Our turntable is pulled down on its wheels by springs in the pivot housing. I need the piece between those springs and the pivot bearing; 50 a year.

Measure from the bearing's lower face, on the pivot axis. The bearing is a spherical roller type, 100 × 180 × 46. Its outer ring turns with the housing, while its inner ring stands still on the post. Only the outer ring may be touched, and only outside a diameter of 164 mm.

Twelve die springs of 25 mm diameter stand on a 152 mm circle, with their tops 14 mm below the bearing. They push up with 25 kN in all, and with 32 kN when the housing rises by 2 mm. The post is 115 mm across here and doesn't turn. The housing's bore is 180 mm. Everything runs in grease.

The springs push at a radius of 76 mm, but the bearing may be touched only beyond 82 mm, so this is a stepped ring that carries the force outward. It is turned from C45 hollow bar, parted off, faced and oiled.

The outside is 179.8 mm, which slides in the 180 mm bore. The 121 mm bore leaves 3 mm all round the standing post and still lies inside the springs' inner edge at 127 mm. The height is the 14 mm between springs and bearing. A recess 3 mm deep and 164 mm across keeps the top clear of rollers and inner ring.

The offset between springs and contact, about 9.5 mm, tries to roll the ring inside out. At 32 kN the rolling moment is 32,000 × 9.5 / 2π = 48 N m. The 11 mm section under the recess then works at about 100 MPa, which C45 bears without hardening.

The part in OpenSCAD (millimetres):

```openscad
// Thrust ring. Lies on the springs, and touches only the bearing's outer ring.
// z = 0 is its underside, on the springs; the bearing's lower face is at z = 14.

$fn = 360;

PIVOT_D = 180;
ABUTMENT_D = 164;
THRUST_H = 14;
THRUST_RELIEF = 3;
THRUST_BORE = 121;
CHAMFER = 1;
ABUTMENT_CHAMFER = 0.5;

// The half section of the ring, x being the radius and y the height.
module half_section() {
    outside = (PIVOT_D - 0.2) / 2;
    abutment = ABUTMENT_D / 2;
    bore = THRUST_BORE / 2;
    relief_z = THRUST_H - THRUST_RELIEF;

    polygon([
        // outside, upward
        [outside - CHAMFER, 0],
        [outside, CHAMFER],
        [outside, THRUST_H - CHAMFER],
        [outside - CHAMFER, THRUST_H],
        // inside, downward
        [abutment + ABUTMENT_CHAMFER, THRUST_H],
        [abutment, THRUST_H - ABUTMENT_CHAMFER],
        [abutment, relief_z],
        [bore + CHAMFER, relief_z],
        [bore, relief_z - CHAMFER],
        [bore, CHAMFER],
        [bore + CHAMFER, 0]
    ]);
}

module ring() {
    rotate_extrude() half_section();
}

ring();
```
